Inside a robot's wrist a small shaft takes its drive from a bevel gear and passes it on to a large spur gear at 8.8:1. Positions run outward from the wrist's middle plane. Two 7 × 22 × 7 mm ball bearings sit from 1.5 to 8.5 and 48 to 55 mm, each behind a 0.5 mm shim. The bevel gear has a 7 mm bore, lies from 22.2 to 33 mm and has a 2 mm cross hole at 29; a loose spacer fills the gap to the inner bearing. The spur gear has 97 teeth, module 0.8, shift −0.4, a face from 38.5 to 46.5 mm, and stands 43.2 mm away. It takes 40 N·m at peak, reversing, in grease. Each wrist has two such shafts, so 2,000 a year.

The ratio and centre distance call for 11 teeth of module 0.8. With a shift of +0.4 against undercut they are 11.04 mm across the tips and 7.44 at the root. A 7 mm bore would leave no wall, so the teeth are cut from the shaft.

The root stays above the 7.01 mm journals, so the hob runs out at both ends. The teeth run from 33 to 47.5 mm, longer than the mating face, because their ends serve as shoulders: one for the bevel gear's back, the other for the shim and outer bearing. Everything on the inner side goes on over one plain journal.

At peak the shaft carries 40 / 8.8 = 4.5 N·m and its teeth 1.03 kN. I use 16MnCr5, turned, hobbed, case-hardened, and ground on journals and flanks. A 2 mm cross hole at 29 mm pins the bevel gear.

The model, in CadQuery:

```python
"""Cross shaft."""

import math
import cadquery as cq

SHIFT, BACKLASH = 0.4, 0.02  # each wheel's teeth are thinned by this, in modules
WRIST_PINION = (0.8, 11, SHIFT)  # module, count, shift; axes 5 and 6: 47 to 1 with bevels and belt
SEAT = 0.01
SHIM = 0.5  # shims are drawn at their middle size, and chosen from 0.2 to 0.8 on assembly


def tip_d(module, count, shift):
    return module * (count + 2 + 2 * shift)


def polar(r, angle):
    return r * math.cos(math.radians(angle)), r * math.sin(math.radians(angle))


def flank(module, count, shift, r, play=BACKLASH):
    """Half the angle of an involute tooth at radius r, in degrees; 20 degrees of pressure."""
    pressure = math.radians(20)
    roll = math.acos(min(1, module * count / 2 * math.cos(pressure) / r))
    return math.degrees((math.pi / 2 + 2 * shift * math.tan(pressure) - play) / count + math.tan(pressure) - pressure - math.tan(roll) + roll)


def toothed(teeth, z0, z1):
    """A spur gear's teeth, one tooth on +x, a little over their tip diameter."""
    module, count, shift = teeth
    tip, pitch = tip_d(*teeth) / 2 + 0.05, 360 / count
    root = tip_d(*teeth) / 2 - 2.25 * module
    foot = max(root, module * count / 2 * math.cos(math.radians(20)))
    middle = (foot + tip) / 2
    half, half_middle, half_tip = (flank(*teeth, r) for r in (foot, middle, tip))
    profile = cq.Workplane("XY", origin=(0, 0, z0)).moveTo(*polar(foot, -half))
    for k in range(count):
        angle = k * pitch
        profile = (
            profile.threePointArc(polar(middle, angle - half_middle), polar(tip, angle - half_tip))
            .lineTo(*polar(tip, angle + half_tip))
            .threePointArc(polar(middle, angle + half_middle), polar(foot, angle + half))
        )
        if foot > root:
            profile = profile.lineTo(*polar(root, angle + 0.05 * pitch + half)).lineTo(*polar(root, angle + 0.95 * pitch - half))
        profile = profile.lineTo(*polar(foot, angle + pitch - half))
    return profile.close().extrude(z1 - z0)


def chamfered_cylinder(d, z0, z1, chamfer):
    return cq.Workplane("XY", origin=(0, 0, z0)).circle(d / 2).extrude(z1 - z0).edges("%CIRCLE").chamfer(chamfer)


SHAFT_Y = 16
WRIST_SIDE = 48
CROSS_BORE = 7
BEVEL_FLOOR = 8.5
BEVEL_GEAR_BACK, BEVEL_GEAR_PIN = 17, 13
BEVEL_PIN = 2
CROSS_TEETH, CROSS_JOURNAL = (SHAFT_Y + BEVEL_GEAR_BACK, WRIST_SIDE - SHIM), CROSS_BORE + SEAT
CHAMFER = 0.3

pinion = chamfered_cylinder(tip_d(*WRIST_PINION), *CROSS_TEETH, CHAMFER).intersect(toothed(WRIST_PINION, *CROSS_TEETH))
cross_hole = (
    cq.Workplane("YZ")
    .center(0, SHAFT_Y + BEVEL_GEAR_PIN)
    .circle(BEVEL_PIN / 2)
    .extrude(CROSS_BORE, both=True)
)

shaft = (
    chamfered_cylinder(CROSS_JOURNAL, BEVEL_FLOOR - 6.5, WRIST_SIDE + 6.5, CHAMFER)
    .union(pinion)
    .cut(cross_hole)
)

result = shaft
```
